Between a patient's upper arm and the hinged wing of a robot's cuff goes a soft lining.

- The wing is a curved band, 64 mm wide along the limb, with a 62 mm inside radius. Angles are round its centre, from the side of the robot's arm link.
- Its hinge is at 22°, on a 70 mm radius. The wing closes by up to 20°. The fixed cuff beside it has its own lining, which ends at 21°, and the two must not pinch skin between them.
- A strap slot, 7 mm wide, is centred at 114° and must stay free.
- Opposite the wing, the fixed cuff is curved to the same 62 mm, round a centre 23 mm further away, and has a 6 mm lining too.
- At least 100 mm must be left for the arm across the cuff.
- It wears and gets dirty, so it has to be cheap to replace.
- One per machine, 50 machines a year.

Foam, 6 mm thick, is soft enough for the arm and leaves 124 + 23 − 12 = 135 mm across the cuff, and still about 114 mm with the wing closed by 20°. It is cut flat from sheet, formed warm to the 62 mm curve and bonded in. A new one therefore costs little.

- It is as wide as the wing, 64 mm, so no hard edge is left beside it.
- It starts at 36°, 14° past the hinge. On the inner surface that leaves nearly 15 mm to the neighbouring lining. Closing the wing by 20° takes about 5 mm of it, so the two never meet.
- It ends at about 107°, roughly 4 mm short of the strap slot, and the strap runs without rubbing on it.
- It has no holes, so it also bridges any openings in the wing and gives the skin one even surface.

The model, in CadQuery:

```python
"""Upper wing pad. X runs along the limb; the wing's centre is at y = -3, z = -103, and angles run from +Z, the arm link's side, toward +Y."""

import math
import cadquery as cq

UPPER_CUFF = dict(wing=(178, 242), radius=62, front=(-3, -103), rear=(-26, -103), wrap=(138, 128), pad=6)
HINGE_AT = 22


def wing_point(cuff, wing, radius, angle):
    (y, z), side = cuff[wing], 1 if wing == "front" else -1
    return y + side * radius * math.sin(math.radians(angle)), z + radius * math.cos(math.radians(angle))


def wing_band(cuff, wing, inner, outer, first, last):
    middle = (first + last) / 2
    return (
        cq.Workplane("YZ", origin=(cuff["wing"][0], 0, 0))
        .moveTo(*wing_point(cuff, wing, inner, first))
        .threePointArc(wing_point(cuff, wing, inner, middle), wing_point(cuff, wing, inner, last))
        .lineTo(*wing_point(cuff, wing, outer, last))
        .threePointArc(wing_point(cuff, wing, outer, middle), wing_point(cuff, wing, outer, first))
        .close()
    )


def pad_ends(cuff):
    """The angles at which the pads end: the root's at the hinge and before the rear strap slot, the wing's after the hinge and before the front slot."""
    front, rear = [wrap - math.degrees(34 / cuff["radius"]) for wrap in cuff["wrap"]]
    return (HINGE_AT - 1, rear), (HINGE_AT + 14, front)


cuff = UPPER_CUFF

start, end = cuff["wing"]
pad = wing_band(cuff, "front", cuff["radius"] - cuff["pad"], cuff["radius"], *pad_ends(cuff)[1]).extrude(end - start)

result = pad
```
